- Takes up the play under a drone's battery, so that it cannot rattle and its sliding cover stays drawn tight.
- Datum: top face of the plastic deck under the battery.
- Deck: a pocket of 11.2 x 23.2 mm with 2 mm corners, its floor 0.9 mm below the datum. The piece must stay in it without glue.
- Battery: 19 g, flat underside 1.8 mm above the datum. It slides 12.4 mm lengthwise over this piece at every change.
- Force wanted: about 7 N upward, more than the 4.3 N that a hard landing puts on the cover.
- 5 to 35 °C, dry.
- Yearly need: 2,000.

Between pocket floor and battery there are 0.9 + 1.8 = 2.7 mm. A spring that fills this gap, tolerates some spread in battery thickness and costs little is a piece of soft foam, die-cut from strip.

At 4 mm thick it is squeezed by 1.3 mm, or 32%. Over 12 x 24 mm, 7 N is about 24 kPa, which asks for a soft grade. A 3 mm strip would be squeezed by only 10%, and a slightly thin battery would lose most of the force.

The outline is 0.8 mm larger than the pocket each way, so the foam grips its walls and stays when the battery slides over it. The corners have the pocket's 2 mm radius.

The part in build123d (millimetres):

```python
"""Battery pad, not yet squeezed. z = 0 is its underside, on the pocket's floor, 0.9 mm below the deck's top face."""

from build123d import *

PAD_W = 12
PAD_L = 24
PAD_T = 4
PAD_R = 2
width = PAD_W
length = PAD_L
thickness = PAD_T

with BuildPart() as pad:
    with BuildSketch():
        RectangleRounded(width, length, PAD_R)
    extrude(amount=thickness)

result = pad.part
```
